A washable stretch band, 40 mm wide, goes round a newborn's trunk and laps over itself on the flank. This piece keeps the lap shut.

It has to:
- mate with knitted loop tape, 30 mm wide, on the outside of the inner lap; worn, this holds 0.05 N/mm² in shear;
- lie on the inside of the outer lap, on a curve of about 35 mm radius;
- stay within the last 52 mm before the band's end, because equipment is mounted further in;
- leave a parent something to grip when opening the band;
- hold a 10 N snag in shear;
- bend with the trunk, with no hard edge.

Quantity: 100 a year.

Loop tape on the other side calls for hook tape here. I choose the low-profile kind, 0.5 mm thick, because it bends round the flank and adds little to the lap.

The width is 30 mm, the same as the loop tape, so no hooks reach past it toward the skin. The length is about 42 mm. That gives 42 x 30 x 0.05 = 63 N in shear against 10 N, which leaves room for a lap closed askew.

The strip stops about 8 mm short of the band's end. This bare end is the finger tab that starts the peel. The strip is a plain rectangle cut to length.

The model, in OpenSCAD:

```openscad
// Band closure. Hook tape inside the band's outer end. It lies on the far flank, where nothing covers it, and the bare end beyond it is the tab that opens it.
// Drawn curved, as worn: x toward that flank, y toward the belly, z along the trunk from the middle of the band's width. The origin is under the back, not at the band's end.
// Bearings are degrees round the trunk: 0 on the belly, 90 on that flank, and past 360 on the outer lap.

$fn = 360;

BAND_T = 1;
HEM_T = 0.5;
WAIST_Y = 2;
WAIST_W = 104;
WAIST_H = 75;
WAIST_R = 33;
WAIST_Z = HEM_T + BAND_T + WAIST_H / 2;
TAPE_W = 30;
TAPE_T = 0.5;
CLOSURE_RUN = [427, 478];
LAP_T = BAND_T + 2 * TAPE_T;

// The outer lap's two corners on the far flank, which meet at a bearing of 450.
FLANK = 450;
FLANK_X = WAIST_Y + WAIST_W / 2 - WAIST_R;
BELLY_CORNER = [FLANK_X, WAIST_Z + WAIST_H / 2 - WAIST_R];
BACK_CORNER = [FLANK_X, WAIST_Z - WAIST_H / 2 + WAIST_R];

function polar(radius, angle) = radius * [cos(angle), sin(angle)];

function arc(centre, radius, start, end) =
    let (steps = ceil((end - start) * $fn / 360))
    [for (i = [0:steps]) centre + polar(radius, 90 - start - (end - start) * i / steps)];

function reversed(points) = [for (i = [len(points) - 1:-1:0]) points[i]];

// Round the far flank between two bearings, so far off the band's inside, with a straight before and after.
function waist_path(lift, run, lead = 1, tail = 1) =
    let (
        radius = WAIST_R + LAP_T + lift,
        belly = arc(BELLY_CORNER, radius, run[0], FLANK),
        back = arc(BACK_CORNER, radius, FLANK, run[1])
    )
    concat(
        [belly[0] + polar(lead, 180 - run[0])],
        belly,
        back,
        [back[len(back) - 1] + polar(tail, -run[1])]
    );

// The section of the tape, between its face on the band and its hooked face.
module ribbon() {
    polygon(concat(
        waist_path(0, CLOSURE_RUN),
        reversed(waist_path(-TAPE_T, CLOSURE_RUN))
    ));
}

linear_extrude(height = TAPE_W, center = true)
    ribbon();
```
